A servo motor in a robot's wrist drives a train of narrow spur gears, and a 57:1 reducer follows them. This is the gear on the motor's shaft.

Measured in mm from the motor's flange:
- Shaft: 19.02 across, shoulder at 12, end at 48, key 6 wide, M6 thread in its end for a screw with a 28 mm washer
- Mating gear: module 2, 86 teeth, 12 wide, from 37 to 49; centre distance 116
- Torque 8 N m rated, 23 at peak, both ways; about 3,150 rpm, in oil
- It must sit without end play
- Up to 0.25 of backlash is allowed, since the reducer divides it by 57
- 400 a year

Centre distance and module leave 30 teeth. At peak they carry only 23 / 0.03 = 767 N, but at 10 m/s they need a hard surface. So it is 16MnCr5, hobbed and case-hardened.

The flanks stay as hobbed. With the reducer behind them, 0.24 mm of backlash hardly shows at the wrist, and grinding would only add cost. The bore is ground last, to run true on the shaft. At 19.00 it is 0.02 under the shaft. Cold, the pinion would need some 16 kN to go on, and an M6 stud of grade 8.8 yields at 13. So it is warmed to 140 °C, which opens the bore by 0.026, and a stud in the shaft's end thread draws it home.

The teeth sit at the outer end, where the mating gear runs. A hub of 35 mm reaches back to the shaft's shoulder. The whole is 37 mm long, 1 more than the shaft beyond that shoulder, so the end screw clamps the pinion and not the shaft.

A broached keyway, 6 wide and 2.8 deep, runs through; 5.2 mm of hub remain above it.

CAD program (build123d, mm):

```python
"""Axis 5 pinion. Its toothed end is z = 0, 49 from the motor's flange, and z points toward the motor."""

import math
from collections import namedtuple
from build123d import *

LEAD_IN = 0.8
BACKLASH = 0.06  # of the module, off each tooth
CENTRE = (0, 0)
KEY = {19: (6, 2.8), 20: (6, 2.8), 28: (8, 3.3), 32: (10, 3.3)}  # DIN 6885: width, depth in the hub
Bolts = namedtuple("Bolts", "count pcd d start skipped", defaults=(0, ()))
Gear = namedtuple("Gear", "module teeth width shift backlash", defaults=(0, BACKLASH))
Motor = namedtuple("Motor", "frame length flange bolts pilot shaft reach socket o_ring")
WRIST_MOTOR = Motor(100, 190, 10, Bolts(4, 115, 6, 45), 80, 19, 48, (15, 208), 85)
SHAFT_SHOULDER, HUB_OVERHANG = 12, 1  # from a motor's flange; a hub stands so far past its shaft, and the end screw clamps it
PINION_5 = Gear(2, 30, 12)
Turned = namedtuple("Turned", "start outside inside", defaults=((),))  # z of the lower end, then steps of (diameter, z where it ends)


def sign(side):
    return 1 if side[0] == "+" else -1


def point(side, level, spot=CENTRE):
    k = "XYZ".index(side[-1])
    return Vector(*spot[:k], level, *spot[k:2])


def on(side, level, spot=CENTRE, turn=0):
    """The place on a face, with z pointing out of it."""
    across = (0, 1, 0) if side[-1] == "X" else (1, 0, 0)
    return Plane(point(side, level, spot), across, point(side, sign(side))).location * Rot(0, 0, turn)


def polar(radius, angle, at=CENTRE):
    return at[0] + radius * math.cos(math.radians(angle)), at[1] + radius * math.sin(math.radians(angle))


def sketch_on(plane, points):
    """A closed outline; a third number rounds that corner."""
    with BuildSketch(plane) as sketch:
        area = sum(p[0] * q[1] - q[0] * p[1] for p, q in zip(points, points[1:] + points[:1]))
        Polygon(*[p[:2] for p in (points if area > 0 else points[::-1])], align=None)
        for u, v, radius in (p for p in points if len(p) > 2):
            fillet(sketch.vertices().sort_by_distance((u, v, 0))[0], radius)
    return sketch.sketch


def outline(points, axis="Z", level=0):
    return sketch_on({"X": Plane.YZ.offset(level), "Y": Plane.XZ.offset(-level), "Z": Plane.XY.offset(level)}[axis], points)


def revolved(profile, axis="Z", at=CENTRE, mode=Mode.ADD):
    """Revolves a profile of (radius, level) about an axis through that spot."""
    plane = Plane(on("+" + axis, 0, at))
    revolve(sketch_on(Plane(plane.origin, plane.x_dir, -plane.y_dir), profile), Axis(plane.origin, plane.z_dir), mode=mode)


def profile_of(shape):
    """The half section of a turned piece, with a lead-in on each outside corner but those of a circlip's groove."""
    def run(steps):
        return [(d / 2, z) for (d, end), start in zip(steps, [shape.start] + [s[1] for s in steps]) for z in (start, end)]

    points, out = run(shape.outside) + run(shape.inside or [(0, shape.outside[-1][1])])[::-1], []
    sharp = [z for way, steps in ((1, shape.outside), (-1, shape.inside))
             for (d0, z0), (d, z1), (d1, _) in zip(steps, steps[1:], steps[2:]) if d0 == d1 and way * (d0 - d) > 0 for z in (z0, z1)]
    for before, p, after in zip(points[-1:] + points, points, points[1:] + points[:1]):
        a, b = Vector(p) - Vector(before), Vector(after) - Vector(p)
        size = min(LEAD_IN, 0.4 * a.length, 0.4 * b.length)
        broken = p[0] > 0 and a.cross(b).Z > 0 and p[1] not in sharp
        out += [tuple(Vector(p) + way.normalized() * size)[:2] for way in (-a, b)] if broken else [p]
    return out


def tip_d(gear):
    return gear.module * (gear.teeth + 2 + 2 * gear.shift)


def tooth_gaps(gear, level):
    """All that lies outside the involute teeth of 20 degrees; one tooth stands on +x."""
    pitch = gear.module * gear.teeth / 2
    base, root, tip = pitch * math.cos(math.radians(20)), pitch + (gear.shift - 1.25) * gear.module, pitch + (gear.shift + 1.1) * gear.module
    thickness = gear.module * (math.pi / 2 + 2 * gear.shift * math.tan(math.radians(20)) - gear.backlash)

    def involute(radius):
        angle = math.acos(min(base / radius, 1))
        return math.tan(angle) - angle

    def flank(radius, way):
        half = thickness / (2 * pitch) + involute(pitch) - involute(radius)
        return polar(radius, way * (180 / gear.teeth - math.degrees(half)))

    foot = max(base, root)
    with BuildSketch(mode=Mode.PRIVATE) as gap:
        with BuildLine():
            for way in (1, -1):
                ThreePointArc(*[flank(radius, way) for radius in (foot, (foot + tip) / 2, tip)])
                if foot > root:
                    Line(flank(root, way), flank(foot, way))
            Line(flank(root, -1), flank(root, 1))
            Polyline(flank(tip, -1), (tip + gear.module, 0), flank(tip, 1))
        make_face()
    with BuildSketch(Plane.XY.offset(level)) as gaps:
        with PolarLocations(0, gear.teeth, 180 / gear.teeth):
            add(gap.sketch)
    return gaps.sketch


def keyway(shaft, level=0, under=0):
    width, depth = KEY[shaft]
    return outline([(0, -width / 2), (shaft / 2 + depth - under, -width / 2), (shaft / 2 + depth - under, width / 2), (0, width / 2)], "Z", level)


def pinion_blank(gear, motor):
    """Its hub reaches the shoulder of the motor's shaft."""
    length = motor.reach + HUB_OVERHANG - SHAFT_SHOULDER
    return Turned(0, [(tip_d(gear), gear.width), (motor.shaft + 16, length)], [(motor.shaft, length)])


with BuildPart() as pinion:
    revolved(profile_of(pinion_blank(PINION_5, WRIST_MOTOR)))
    extrude(keyway(WRIST_MOTOR.shaft), WRIST_MOTOR.reach, mode=Mode.SUBTRACT)
    extrude(tooth_gaps(PINION_5, 0), PINION_5.width, dir=(0, 0, 1), mode=Mode.SUBTRACT)

result = pinion.part
```
